- Lines a hollow wrist joint, so that the leads inside don't touch the fast input shaft and its pulley.
- Fixed in the hand, it turns with it by up to 350°; the shaft round it reaches 500 rpm.
- Datum: the inner face of the hand's floor, depth toward the forearm.
- Hand's floor: 5 mm thick, with an 18 mm hole.
- Reducer and pulley: 19 mm bore; the pulley ends at a depth of 66 mm.
- Forearm's cover: 20 mm hole, at a depth of 67 to 69 mm.
- Four loose leads, up to 3 mm thick, lie in a slack turn about 9 mm across, and rub on the mouths as the wrist turns.
- 60 a year.

The tube must be thin, straight and smooth at its ends. It is turned from 6061 tube against the tailstock, since a slender piece would bend away from the tool, and then parted off.

Outside it measures 18 mm, which leaves 0.5 mm all round to the turning 19 mm bore. The 14 mm bore leaves a 2 mm wall and gives the 9 mm bundle room to wind and unwind.

A 21 mm collar, 1.5 mm thick, stops it on the hand's floor and sets its depth while the bond in the 5 mm seat cures. The far end lies 69.5 mm down, 0.5 mm past the forearm's cover, so no lead can slip into the gap beside the pulley.

Both mouths are chamfered inside, 0.8 and 0.6 mm, where the leads rub.

CAD program (FreeCAD, mm):

```python
"""Wrist cable tube. It runs through the pulley and the forearm's cover."""

import FreeCAD as App
import Part
from FreeCAD import Vector

SLIP = 0.04
WRIST_TUBE = dict(od=18, bore=14, length=69.5)


def profile(*corners):
    """The half section of a round piece from (diameter, z) corners; a third number chamfers that corner."""
    plain, points = [Vector(c[0] / 2, 0, c[1]) for c in corners], []
    for k, corner in enumerate(corners):
        if len(corner) > 2:
            for other in (plain[k - 1], plain[(k + 1) % len(plain)]):
                points.append(plain[k] + (other - plain[k]).normalize() * corner[2])
        else:
            points.append(plain[k])
    return Part.Face(Part.makePolygon(points + [points[0]]))


def cable_tube(od, bore, length, tip=None):
    """Bonded into a link, it shields the cables from the reducer's input shaft; z = 0 is the link's floor, and tip the corners of its far end."""
    tip = tip or [(od - SLIP, -length, 0.4)]
    section = profile((bore, 1.5, 0.8), (bore, -length, 0.6), *tip, (od - SLIP, 0), (od + 3, 0), (od + 3, 1.5))
    return section.revolve(Vector(0, 0, 0), Vector(0, 0, 1), 360)


result = cable_tube(**WRIST_TUBE)
Part.show(result)
```
